A sheet guard around a grinding belt is bolted through its back, but its left side also needs tying to the machine's arm against vibration at 2,900 rpm. With depth taken from the belt's mid-plane, the guard's side wall ends 93 mm deep, and a 20 mm thick stay stands from 95 to 115 mm with its edge flush with the wall's outer face, over a height of 135 mm. The guard weighs about 8 kg with its door and has to come off for service; 40 a year.

Wall and stay edge are flush, so a flat strap across both is enough. It is 50 x 135 mm, laser-cut from 2 mm DC01 like the guard. It laps 23 mm onto the guard's side, where it is welded, and covers the stay's whole edge with 5 mm to spare.

Three 6.6 mm holes, 50 mm apart, lie on the middle of the stay's thickness, so M6 screws have 7 mm of steel on each side of them. They go in from outside, and the guard comes off without reaching behind it. The strap is stiff in its own plane, so it holds the guard's side firmly in depth and height.

The part in FreeCAD (millimetres):

```python
"""Guard ear."""

import FreeCAD as App
import Part
from FreeCAD import Vector

SHEET = 2
PLATE = 20
CLEAR = {4: 4.5, 5: 5.5, 6: 6.6, 8: 9, 10: 11, 12: 13.5, 16: 17.5, 20: 22}
GUARD_BACK = 95
GUARD_EAR_Z, GUARD_EAR_SCREWS = (-290, -155), (-275, -225, -175)

x0, x1 = GUARD_BACK - 25, GUARD_BACK + 25
y0, y1 = GUARD_EAR_Z
thick = SHEET
holes = {CLEAR[6]: [(GUARD_BACK + PLATE / 2, z) for z in GUARD_EAR_SCREWS]}

piece = Part.makeBox(x1 - x0, y1 - y0, thick, Vector(x0, y0, 0))
corners = [e for e in piece.Edges if abs(e.Vertexes[0].Z - e.Vertexes[1].Z) > thick / 2]
piece = piece.makeFillet(3, corners)

for d, centres in holes.items():
    for x, y in centres:
        piece = piece.cut(Part.makeCylinder(d / 2, thick + 2, Vector(x, y, -1)))

result = piece
Part.show(result)
```
